A cast cover closes the cable side of a robot's wrist, and fitters open it to reach plugs. Cover and body meet on milled rims. Seen from the side, with the tilting axis as zero, the rims' outer edge is a half circle of 88 mm radius that runs on in straight sides, 88 mm above and below, to a flat end at 440 mm with 55 mm corners. The cover's rim is 20 mm wide. The body's is at least 30 mm wide in front, but from 253 mm back only 15 mm along the sides, 13 mm at the end and 9 mm in the corners. Twelve M6 screws lie 79 mm above and below at 75, 155, 235, 315 and 395 mm, and at a radius of 79 mm in front, 45° up and down. Inside, a cable guide reaches to 66.2 mm from the middle. The joint may close to 0.8 mm and keeps sawdust and oil mist out. Volume: 400 a year.

Both rims are milled, so thin rubber is enough. NBR 1 mm thick is squeezed to 0.8 and stands oil mist. It is laser-cut from sheet as one ring, and it can be lifted off and used again when the cover is opened.

The outer edge follows the rims. The band is 18 mm wide, so its inner edge runs 70 mm from the middle and stays 3.8 mm clear of the cable guide. Ten of the screws then pass exactly through the middle of the band, where their 6.6 mm holes leave 5.7 mm of rubber on each side. At the two rear corners 4.6 mm is left outside the hole. At the rear the band is wider than the body's rim and hangs 3 to 9 mm over its inner edge. It still seals: between the screws at least 9 mm of it is squeezed, and at the rear screws 2.7 mm inside the hole besides the rubber outside it. The twelve screws also keep the ring in place.

CAD program (CadQuery, mm):

```python
"""Wrist gasket."""

import math
import cadquery as cq

GASKET = 1
CLEARANCE = 6.6  # for M6


def polar(radius, angle):
    return (radius * math.cos(math.radians(angle)), radius * math.sin(math.radians(angle)))


def grid(us, vs):
    return [(u, v) for u in us for v in vs]


CABLE_RIM = 118
CABLE_CHEEK = [(0, 0, 88), (-385, 33, 55), (-385, -33, 55)]
CABLE_COVER_BOLTS = [polar(79, -45), polar(79, 45), *grid(range(-395, 0, 80), (-79, 79))]


def outline(corners, inset=0):
    """The outline of the cheek, set in by so much: a round end and two rounded corners."""
    end = corners[0][2] - inset
    u, v, r = corners[1]
    r -= inset
    return (
        cq.Workplane("XZ", origin=(0, CABLE_RIM - GASKET, 0))
        .moveTo(0, -end)
        .threePointArc((end, 0), (0, end))
        .lineTo(u, end)
        .tangentArcPoint((u - r, v), relative=False)
        .lineTo(u - r, -v)
        .tangentArcPoint((u, -end), relative=False)
        .close()
    )


opening = outline(CABLE_CHEEK, 18).extrude(-GASKET)
holes = (
    cq.Workplane("XZ", origin=(0, CABLE_RIM - GASKET, 0))
    .pushPoints(CABLE_COVER_BOLTS)
    .circle(CLEARANCE / 2)
    .extrude(-GASKET)
)

result = outline(CABLE_CHEEK).extrude(-GASKET).cut(opening).cut(holes)
```
